A gripper's jaw carries a finger and slides 4 mm outward, driven by a wedge on the gripper's axis. Heights are from the guide's floor, radii from the axis with the jaw shut; mm.

- Guide: T-slot 14.6 wide and 6.05 high, neck slot 8.03; the body's front is at 10.5.
- Wedge: a lip 2.5 thick, sloping 40° from the axis and inward going forward. Its inner face crosses the floor plane at radius 8.7. Behind it is a slot 8.4 wide and 3 deep, opened by a 4.4 throat. It pulls and pushes.
- The wedge is fitted straight from the front, with the jaw drawn out by 7.5.
- Cover: underside at 9.7, inside radius 7.7.
- Finger: 8 mm groove, seat 20 long at height 13.5; 2 mm key at radius 18; two M4, 11 apart.
- Load: 98 N radially, at height 40.5.
- Three jaws share the centre, 120° apart.
- Needed: 6,000 a year.

Sliding wear decides the material: C45, milled from flat bar, hardened, then ground on finger seat and guide faces and blackened.

The section is an inverted T. A 14 × 6 mm flange takes the tilt of 98 × 37.5 = 3.7 N·m about the guide's middle. The 7.98 mm neck guides the jaw sideways and continues as the finger's seat. Round undercuts of 1.5 mm where neck meets flange free the grinding wheel.

The inner end is a nose 9.4 mm high, 0.3 mm under the cover. It carries a slanted T-head, 7.98 mm wide and 2.5 mm thick, on a 4 mm web. The gap behind the head is 2.7 mm, which leaves the lip 0.2 mm of play, as the hook is milled and not ground.

Notches beside the web let the wedge's lips drop in from the front. Chamfers on nose and flange tips lead the jaw into its guide. The M4 threads have 8 mm of full depth.

The model, in build123d:

```python
"""Jaw. Origin on the underside, below the inner end of the finger seat, at radius 8 with the jaw shut; +X points outward.

FLOOR_Z, CHAMBER_Z and GUIDE_Z (the guide's floor) count from the body's rear face. The cam is the wedge, the centre plate the cover.
"""

import math
from build123d import *

M4 = (4, 0.7, 4.6)
DRILL_POINT = 140
EDGE = 0.3
FLOOR_Z = 25.5
WALL_T = 2
CHAMBER_Z = FLOOR_Z + WALL_T
JAW_R = 8
JAW_L, JAW_W, JAW_H = 20, 7.98, 13.5
FLANGE_W, FLANGE_T, JAW_EDGE = 14, 6, 0.2
UNDERCUT_D, UNDERCUT_OFFSET = 1.5, 0.5  # a round groove frees the grinding wheel between neck and flange; sized for the smallest ball mill
KEY_W, KEY_DEPTH = 2, 2
FINGER_PITCH = 11
FINGER_TAPPED, FINGER_DRILLED = 9, 10.5  # 8 of full thread and the tap's lead
FINGER_XS = [(JAW_L + side * FINGER_PITCH) / 2 for side in (-1, 1)]
NOSE_L, NOSE_H, NOSE_LEAD = 5.5, 9.4, 1  # the hooked end under the centre plate, and its lead-in
MOUTH_X, MOUTH_Z, MOUTH_CORNER = -2.6, 7.1, 1  # notches beside the web let the cam's lips straight down behind the head
FLANGE_LEAD, FLANGE_LEAD_R = 0.6, 1.25  # lead-in under the guide's roof, and its run-out at the neck
GUIDE_Z = 30.5
WEDGE_ANGLE, HOOK_R = 40, 11.2  # slope from the axis; radius of the pulling face at CHAMBER_Z, 3 below the guide's floor
SLOPE = math.tan(math.radians(WEDGE_ANGLE))
HOOK_T, HOOK_GAP, WEB_W = 2.5, 2.7, 4  # the jaw's head, the grooves behind it and the web between them
ABOVE = (Align.CENTER, Align.CENTER, Align.MIN)
BELOW = (Align.CENTER, Align.CENTER, Align.MAX)


def wedge_plane(x, z):
    """The wedge's slope through (x, z); its normal points outward and forward, its X down the slope."""
    return Plane(origin=(x, 0, z), x_dir=(SLOPE, 0, -1), z_dir=(1, 0, SLOPE))


JAW_WEDGE = wedge_plane(HOOK_R - JAW_R, CHAMBER_Z - GUIDE_Z)  # shut, the jaws lie on the pulling faces
JAW_SHOULDER = JAW_WEDGE.offset(HOOK_GAP)  # the face that is pushed
FLANGE_TIP = (FLANGE_T - JAW_SHOULDER.origin.Z) / JAW_SHOULDER.x_dir.Z  # where, along the slope, it meets the flange's top


def point_length(d):
    """Height of the cone that a drill leaves."""
    return d / 2 / math.tan(math.radians(DRILL_POINT / 2))


def half_section(points):
    """The face through (radius, z) points, to be revolved about Z."""
    with BuildSketch(Plane.XZ) as section:
        with BuildLine():
            Polyline(*points, close=True)
        make_face()
    return section.sketch


def tapped_hole(thread, tapped, drilled):
    """The room of a blind, countersunk, tapped hole that goes down from z = 0."""
    d, pitch, sink = thread
    core = d - pitch
    with BuildPart() as hole:
        revolve(half_section([(0, 0), (sink / 2, 0), (d / 2, (d - sink) / 2), (d / 2, -tapped), (core / 2, -tapped),
                              (core / 2, -drilled), (0, -drilled - point_length(core))]), Axis.Z)
    return hole.part


with BuildPart() as jaw:
    with BuildSketch(Plane.YZ.offset(-NOSE_L)) as tee:
        Rectangle(FLANGE_W, FLANGE_T, align=(Align.CENTER, Align.MIN))
        chamfer(tee.vertices(), JAW_EDGE)
        Rectangle(JAW_W, JAW_H, align=(Align.CENTER, Align.MIN))
        with Locations((0, FLANGE_T + UNDERCUT_OFFSET)):
            with GridLocations(JAW_W + 2 * UNDERCUT_OFFSET, 0, 2, 1):
                Circle(UNDERCUT_D / 2, mode=Mode.SUBTRACT)
    extrude(amount=NOSE_L + JAW_L)

    # Finger seat: step for the centre plate, cross slot, threads
    with Locations((-NOSE_L / 2, 0, NOSE_H)):
        Box(NOSE_L, FLANGE_W, JAW_H, align=ABOVE, mode=Mode.SUBTRACT)
    with Locations((JAW_L / 2, 0, JAW_H)):
        Box(KEY_W, FLANGE_W, KEY_DEPTH, align=BELOW, mode=Mode.SUBTRACT)
    chamfer(jaw.edges().group_by(Axis.Z)[-1], JAW_EDGE)
    with Locations(*[(x, 0, JAW_H) for x in FINGER_XS]):
        add(tapped_hole(M4, FINGER_TAPPED, FINGER_DRILLED), mode=Mode.SUBTRACT)

    # Mouths of the hook's grooves, chamfered for the cam's lips
    with BuildSketch(Plane.XY.offset(MOUTH_Z)):
        with Locations((MOUTH_X, WEB_W / 2)):
            RectangleRounded(NOSE_L, JAW_W, MOUTH_CORNER, align=(Align.MAX, Align.MIN))
        mirror(about=Plane.XZ)
    extrude(amount=NOSE_H, mode=Mode.SUBTRACT)
    chamfer(jaw.edges(Select.NEW).group_by(Axis.Z)[-1], EDGE)

    # Hook: a T-shaped head on a slanted shoulder
    with BuildSketch(Plane(JAW_WEDGE.location * Plane.YZ.location)):
        with Locations((0, HOOK_GAP)):
            Rectangle(2 * FLANGE_W, JAW_H, align=(Align.CENTER, Align.MAX))
        Rectangle(WEB_W, HOOK_GAP, align=(Align.CENTER, Align.MIN), mode=Mode.SUBTRACT)
        Rectangle(JAW_W, HOOK_T, align=(Align.CENTER, Align.MAX), mode=Mode.SUBTRACT)
    extrude(amount=JAW_L, both=True, mode=Mode.SUBTRACT)

    # Lead-ins for the guide, at the flange's tips and the nose's flanks
    with BuildSketch(JAW_SHOULDER):
        with Locations((FLANGE_TIP + FLANGE_LEAD, JAW_W / 2)):
            RectangleRounded(FLANGE_T, FLANGE_W, FLANGE_LEAD_R, align=(Align.MAX, Align.MIN))
        mirror(about=Plane.XZ)
    extrude(amount=FLANGE_LEAD / SLOPE, mode=Mode.SUBTRACT)
    with BuildSketch():
        with Locations((-NOSE_L, -JAW_W / 2), (-NOSE_L, JAW_W / 2)):
            RegularPolygon(NOSE_LEAD, 4)
    extrude(amount=NOSE_H, mode=Mode.SUBTRACT)

result = jaw.part
```
